- Covers the palm side and tip of the index finger on a powered glove, and ties the finger to the driven cloth on its back.
- Finger: up to 22 mm wide, its joints about 9 mm under the back.
- Sewn by overlock to the rim of the back cloth, along both sides of its last 55 mm or so and round the tip. The back cloth lies flat while the sleeve is sewn on; as worn on a half-curled finger, that rim is curved.
- The finger moves from straight to a full fist. The sleeve must never pull it shut, since the drive opens it with only about 0.1 N m.
- Worn on bare skin; a helper draws it over a limp finger.
- Number needed: 30,000 a year.

Opening torque is scarce, so length comes first. The palm side is cut for the straight finger; when the finger curls, the spare cloth stands out at the mouth as a rounded tongue instead of pulling.

The material is jersey-faced neoprene, 1.5 mm thick, soft on the skin and stretchy. A steel-rule die cuts it flat, and its edge is then fed through the overlocker together with the back's, with no form inside; the seam draws it into a trough, so the shape needs no heat.

Folded, it is a trough of 12 mm radius at the middle of the cloth, which leaves 22.5 mm inside for a 22 mm finger. The sides flare by 3° each, so a limp finger slides in. The rim is cut to the curve that the back's edge takes as worn. That makes the two edges all but equally long, so they meet without gathers though the back is sewn flat. An oval slit, 17 mm across the finger and 3.6 mm along it, lies 29 mm from the mouth.

The model, in FreeCAD:

```python
"""Index sleeve, lying on one side wall: x runs from the end of the mouth's tongue to the fingertip, and the open side faces -Y.

The finger's back is driven by a bellows, one uncut tube with a plain neck between each two groups of folds. It starts at a collar on the back of the hand,
is held at its necks, and is reckoned here in three lengths, one to a joint.
"""

import math
import FreeCAD as App
import Part
from FreeCAD import Vector

CLOTH_T = 1.5                   # jersey-faced neoprene
JOINT_DEPTH = 9                 # the wearer's joints lie this far under the finger's back
BACK = 20
ROOT_W = 20
SLIT = (17, 3.6)
TIP_FOLD = (8, 40, 6)                               # a finger's back turns over its tip: how far past the last neck, angle, radius
STRIP_TIP, TIP_SEAM = 16, 0.9                       # where it ends, and its margin outside the sleeve's seam
PITCH = 20                      # from neck to neck along the cloth
NECK_L = 7
CAP_MIDDLE = 3

# the index finger, half curled
ROOT = (93, 29.5, 3)            # the first neck: x, y and heading on the body
BENDS = (15, 18, 22, 25, 27)    # of each group of folds past the knuckle, in degrees
SPLAY = (-1, 0)                 # how far each group turns sideways, in the middle length and in the last
TWIST = -7                      # how far its folds lie askew

HEEL, RADIUS, FLARE, SLIT_X = Vector(147, 38, -11), 12, 3, 29
ROOT_GROUPS = 2                 # these lie straight on the back of the hand

FOOT = CLOTH_T / 2
GROUP_L = PITCH - NECK_L
LAST_NECK = ROOT_GROUPS + len(BENDS)
X, Y, Z = Vector(1, 0, 0), Vector(0, 1, 0), Vector(0, 0, 1)

# nodes and weights of the ten-point Gauss rule, one half of them
GAUSS = ((0.1488743389816312, 0.2955242247147529), (0.4333953941292472, 0.2692667193099963), (0.6794095682990244, 0.2190863625159820),
         (0.8650633666889845, 0.1494513491505806), (0.9739065285171717, 0.0666713443086881))


def pos(x, y=0, z=0):
    return App.Placement(Vector(x, y, z), App.Rotation())


def rot(axis, angle):
    return App.Placement(Vector(0, 0, 0), App.Rotation(axis, angle))


class Roll:
    """A round fold in a flat pattern. It begins `start` from the origin along `heading`; a positive angle turns it down."""

    def __init__(self, start, heading, angle, radius):
        self.start = start
        self.heading = heading
        self.angle = angle
        self.radius = radius
        self.length = math.radians(abs(angle)) * radius
        self.frame = rot(Z, heading) * pos(start)

    def depth(self, u, v):
        """How far a point of the pattern lies past the fold's beginning."""
        return u * math.cos(math.radians(self.heading)) + v * math.sin(math.radians(self.heading)) - self.start

    def move(self, run):
        """The move of the cloth that lies `run` into the fold."""
        r = math.copysign(self.radius, self.angle)
        return self.frame * pos(0, 0, -r) * rot(Y, math.degrees(run / r)) * pos(-run, 0, r) * self.frame.inverse()


def on_cloth(rolls, u, v=0, w=0):
    """Where a point of the pattern comes to lie, w above the middle of the cloth. The folds are in a row, from the flat outward."""
    place = App.Placement()
    for roll in rolls:
        if roll.depth(u, v) <= 0:
            break
        place = place * roll.move(min(roll.depth(u, v), roll.length))
    return place * pos(u, v, w)


def heading_of(tangent):
    return math.degrees(math.atan2(tangent.y, tangent.x))


def spine(u):
    """The middle line of the digit's cloth, laid flat: its frame at u from the collar's neck."""
    turns = [(k, SPLAY[k >= 2 * ROOT_GROUPS]) for k in range(ROOT_GROUPS, LAST_NECK)]
    arcs = [Roll(k * PITCH + NECK_L / 2, 0, turn, GROUP_L / math.radians(abs(turn))) for k, turn in turns if turn]
    return rot(X, 90) * on_cloth(arcs, u) * rot(X, -90)


def flat(u):
    at = spine(u).Base
    return Vector(at.x, at.y, 0)


def curl():
    """The folds of the digit's cloth: one between each two necks past the knuckle, and one over the finger's tip."""
    def fold(middle, length, angle, skew):
        heading = heading_of(spine(middle).Rotation.multVec(X)) + skew
        at = flat(middle)
        along = at.x * math.cos(math.radians(heading)) + at.y * math.sin(math.radians(heading))
        return Roll(along - length / 2, heading, angle, length / math.radians(angle))

    start, angle, radius = TIP_FOLD
    over_tip = math.radians(angle) * radius
    folds = [fold((k + 0.5) * PITCH, GROUP_L - 1, bend, TWIST) for k, bend in enumerate(BENDS, ROOT_GROUPS)]
    return folds + [fold(LAST_NECK * PITCH + start + over_tip / 2, over_tip, angle, 0)]


def along_digit(u):
    """The frame in the middle of the digit's cloth at u, as its collar sees it."""
    at = flat(u)
    return on_cloth(curl(), at.x, at.y) * pos(-at.x, -at.y) * spine(u)


def on_digit(neck, w=0):
    """The frame at the digit's neck (counted from the collar), w above the middle of its cloth."""
    x, y, heading = ROOT
    return pos(x, y, BACK) * rot(Z, heading) * along_digit(neck * PITCH) * pos(0, 0, w)


def toe():
    return on_digit(LAST_NECK + (STRIP_TIP - TIP_SEAM) / PITCH, -FOOT).Base


def sleeve_place():
    """The palm side of the finger's sleeve runs straight from under the finger to the tip of its back."""
    x_dir = toe() - HEEL
    z_dir = x_dir.cross(on_digit(LAST_NECK - 2).Base - HEEL).cross(x_dir)
    return App.Placement(HEEL, App.Rotation(x_dir, z_dir.cross(x_dir), z_dir, "ZXY"))


def sleeve_mouth():
    """Where the seam of the finger's sleeve begins on its back. The palm side is cut as long as the straight finger needs from there; curled, its spare cloth stands out behind as a tongue."""
    return LAST_NECK * PITCH + STRIP_TIP - TIP_SEAM - math.sqrt((toe() - HEEL).Length ** 2 - (2 * RADIUS - JOINT_DEPTH) ** 2)


def on_sleeve(u, v):
    """A point under the finger's back, as its sleeve sees it: how far along, how far round from the keel, and how far outside."""
    p = (sleeve_place().inverse() * on_digit(u / PITCH, -FOOT) * pos(0, v)).Base
    turn = min(math.atan2(abs(p.y), RADIUS - p.z), math.radians(90 - FLARE))
    girth = RADIUS * turn + abs(p.y) * math.cos(turn) - (RADIUS - p.z) * math.sin(turn)
    return p.x, math.copysign(girth, p.y), abs(p.y) * math.sin(turn) + (RADIUS - p.z) * math.cos(turn) - RADIUS


def sleeve_seam():
    """The points (u, v) of the finger's back where its sleeve meets it, from the mouth round the tip and back."""
    first, hub = sleeve_mouth(), LAST_NECK * PITCH + CAP_MIDDLE
    flank = [first + (hub - first) * k / 6 for k in range(6)]
    seam = []
    for u, angle in [*((u, -90) for u in flank), *((hub, a) for a in range(-90, 91, 15)), *((u, 90) for u in flank[::-1])]:
        ray_x, ray_y, reach = math.cos(math.radians(angle)), math.sin(math.radians(angle)), ROOT_W / 2
        for _ in range(6):
            reach -= on_sleeve(u + reach * ray_x, reach * ray_y)[2]
        seam.append((u + reach * ray_x, reach * ray_y))
    return seam


def spline(points):
    curve = Part.BSplineCurve()
    curve.interpolate([Vector(x, y, 0) for x, y in points])
    return curve


def sleeve_pattern():
    """A flared trough whose rim is cut to the curve of the finger's back that it is sewn to."""
    rim = [on_sleeve(u, v)[:2] for u, v in sleeve_seam()]
    mouth = [(rim[-(k > 0)][0] * abs(k / 6) ** 2.5, rim[-(k > 0)][1] * abs(k / 6)) for k in range(-6, 7)]
    return spline(rim), spline(mouth)


def crossing(curve, v):
    """The parameter at which a curve that runs from -Y to +Y passes v."""
    low, high = curve.FirstParameter, curve.LastParameter
    for _ in range(60):
        middle = (low + high) / 2
        if curve.value(middle).y < v:
            low = middle
        else:
            high = middle
    return low


def edge_spots(edge):
    """25 points along an edge of the pattern."""
    spots = edge.discretize(25)
    spots[0], spots[-1] = edge.valueAt(edge.FirstParameter), edge.valueAt(edge.LastParameter)
    return spots


def slit_run(angle):
    """The length of the slit's elliptic edge from its +Y tip to an angle, by the Gauss rule."""
    return angle / 2 * sum(weight * math.hypot(SLIT[0] / 2 * math.sin(t), SLIT[1] / 2 * math.cos(t))
                           for node, weight in GAUSS for t in (angle * (1 - node) / 2, angle * (1 + node) / 2))


def slit_spots():
    """25 points round the slit, from its +Y tip and back to it."""
    angles = [0]
    for k in range(1, 24):
        low, high = 0, 2 * math.pi
        for _ in range(60):
            middle = (low + high) / 2
            if slit_run(middle) < slit_run(2 * math.pi) * k / 24:
                low = middle
            else:
                high = middle
        angles.append(low)
    angles.append(0)
    return [Vector(SLIT_X - SLIT[1] / 2 * math.sin(a), SLIT[0] / 2 * math.cos(a), 0) for a in angles]


def wall(spots, roll):
    """The cut through the rolled cloth along a row of points of the pattern."""
    rails = []
    for w in (-FOOT - 0.3, FOOT + 0.3):
        rail = Part.BSplineCurve()
        rail.interpolate(Points=[on_cloth([roll], p.x, p.y, w).Base for p in spots],
                         Parameters=[float(k) for k in range(len(spots))])
        rails.append(rail)
    return rails[0].makeRuledSurface(rails[1]).toShape()


def side_wall(rim_edge, mouth_edge, rim_end, mouth_end):
    """A flat side of the sleeve, between rim, mouth and fold."""
    face = Part.Face(Part.Wire([rim_edge, Part.makeLine(rim_end, mouth_end), mouth_edge]))
    return face.translated(Vector(0, 0, -FOOT)).extrude(Vector(0, 0, CLOTH_T))


rim, mouth = sleeve_pattern()
roll = Roll(-RADIUS * math.radians(90 - FLARE), 90, 2 * FLARE - 180, RADIUS)

# where the rim and the mouth pass into the fold and out of it
rim_in, rim_out = crossing(rim, roll.start), crossing(rim, roll.start + roll.length)
mouth_in, mouth_out = crossing(mouth, roll.start), crossing(mouth, roll.start + roll.length)

# the two flat sides
near = side_wall(rim.toShape(rim.FirstParameter, rim_in), mouth.toShape(mouth.FirstParameter, mouth_in),
                 rim.value(rim_in), mouth.value(mouth_in))
far = side_wall(rim.toShape(rim_out, rim.LastParameter), mouth.toShape(mouth_out, mouth.LastParameter),
                rim.value(rim_out), mouth.value(mouth_out))
far = far.transformed(roll.move(roll.length).toMatrix())

# the round keel between them, cut from a drum
section = Part.Face(Part.makePolygon([Vector(x, roll.start, z) for x, z in
                                      ((-5, -FOOT), (65, -FOOT), (65, FOOT), (-5, FOOT), (-5, -FOOT))]))
drum = section.revolve(Vector(0, roll.start, RADIUS), X, abs(roll.angle))
cuts = [wall(spots, roll) for spots in (edge_spots(rim.toShape(rim_in, rim_out)), edge_spots(mouth.toShape(mouth_in, mouth_out)), slit_spots())]
pieces, _ = drum.generalFuse(cuts)
keel = max(pieces.Solids, key=lambda s: s.Volume)

result = keel.fuse([near, far])
Part.show(result)
```
